Design the main body of a pneumatic control box: its back and both long sides. Datum: an outer corner of the back; x along the length, y across, z up from the back.

Separate end walls close x = 0 and 400. The door, 398 x 298 mm with a 20 mm skirt, has its top at z = 202. Under it a foam gasket, 10 mm wide, follows a 365.5 x 265.5 mm rectangle, with its underside at z = 194.5; squeeze it by about 2 mm.

A mounting plate stands on four press-in standoffs, 8.7 mm in diameter, on a 320 x 230 mm pattern. M8 bolts fix the box through the back on 348 x 248 mm. The far long side takes a 28 x 42 mm tube coupling at x = 210, z = 77, with M4 screws 29 mm above and below, and M16 sockets at x = 290 and 337, z = 125.

The box weighs about 12 kg and must keep out dust. 40 a year.

Folding back and sides from one blank leaves no seam along the two long bottom edges. Only the end walls need welded seams. DC01 of 1.5 mm folds well, and at forty a year laser and press brake need no tooling of their own.

The section has six bends. Each side rises to 180 mm, turns 18 mm inward and then up again into a lip. The lip's edge stands at 196.5 mm on the gasket's centreline, so it presses 2 mm into the foam. The inward flange also stiffens the long edge, and the door's skirt hangs 2 mm above it.

At the corners the flanges are mitred to meet those of the end walls. All holes are cut in the flat blank: standoffs and wall bolts in the back, the coupling and two sockets in the far side. The coupling's opening has 0.3 mm of clearance all round. Powder coat follows welding.

The model, in build123d:

```python
"""Shell."""

from build123d import *

X = Vector(1, 0, 0)
Z = Vector(0, 0, 1)
ON_BASE = (Align.CENTER, Align.CENTER, Align.MIN)
BOX_L, BOX_W, BOX_H, SHEET, BEND_R = 400, 300, 180, 1.5, 1.5
KNEE = SHEET + BEND_R
RIM = 18
LIP_TOP = 196.5
DOOR_H = 20
SOCKETS_AT, SOCKET_HOLE = ((337, 125), (290, 125)), 16.3  # for the cylinders' position switches and for the machine that controls the box: x and z on the far wall
COUPLING_AT = (210, 77)
COUPLING_W = 28
COUPLING_H = 42
COUPLING_SCREW_Z = 29
WALL_BOLT_HOLE, WALL_BOLTS = 8.5, [(x, y) for x in (26, BOX_L - 26) for y in (26, BOX_W - 26)]  # M8, reached past rim and mounting plate
STANDOFF_D = 8.7
STANDOFFS = [(x, y) for x in (40, BOX_L - 40) for y in (35, BOX_W - 35)]


def barrel_of(d, start, end, along=Z, at=(0, 0, 0), mode=Mode.ADD):
    """A round feature, from start to end along a direction."""
    with Locations(Plane(Vector(at) + along * start, z_dir=along)):
        Cylinder(d / 2, end - start, align=ON_BASE, mode=mode)


def folded(plane, *middle):
    """The section of bent sheet round a middle line."""
    with BuildSketch(plane) as sketch:
        with BuildLine():
            FilletPolyline(*middle, radius=BEND_R + SHEET / 2)
        trace(line_width=SHEET)
    return sketch.sketch


MIDDLE = SHEET / 2
RIM_LINE = [(MIDDLE, BOX_H - MIDDLE), (RIM - MIDDLE, BOX_H - MIDDLE), (RIM - MIDDLE, LIP_TOP)]  # flange and sealing lip


def mitre(lip_start):
    """What a wall's rim loses at a corner: along the wall, and inward from it."""
    return [(-1, KNEE), (KNEE, KNEE), (RIM - KNEE, RIM - KNEE), (lip_start, RIM - KNEE), (lip_start, RIM + 1), (-1, RIM + 1)]


def far_wall_cutouts():
    """For the tube coupling and the two sockets; the sketch's y is the height above the box's back."""
    with BuildSketch() as sketch:
        with Locations(COUPLING_AT):
            RectangleRounded(COUPLING_W + 0.6, COUPLING_H + 0.6, 2)
            with GridLocations(0, 2 * COUPLING_SCREW_Z, 1, 2):
                Circle(4.5 / 2)
        with Locations(*SOCKETS_AT):
            Circle(SOCKET_HOLE / 2)
    return sketch.sketch


with BuildPart() as shell:
    extrude(folded(Plane.YZ, *RIM_LINE[::-1], (MIDDLE, MIDDLE), (BOX_W - MIDDLE, MIDDLE), *[(BOX_W - y, z) for y, z in RIM_LINE]), BOX_L, dir=X)
    with BuildSketch(Plane((BOX_L / 2, BOX_W / 2, BOX_H - KNEE))):
        Polygon(*[(x - BOX_L / 2, y - BOX_W / 2) for x, y in mitre(RIM - SHEET)], align=None)
        mirror(about=Plane.YZ)
        mirror(about=Plane.XZ)
    extrude(amount=DOOR_H + KNEE, mode=Mode.SUBTRACT)
    for places, d in ((STANDOFFS, STANDOFF_D), (WALL_BOLTS, WALL_BOLT_HOLE)):
        for x, y in places:
            barrel_of(d, 0, SHEET, Z, (x, y, 0), Mode.SUBTRACT)
    extrude(Plane.XZ.offset(-BOX_W) * far_wall_cutouts(), SHEET, mode=Mode.SUBTRACT)

result = shell.part
```
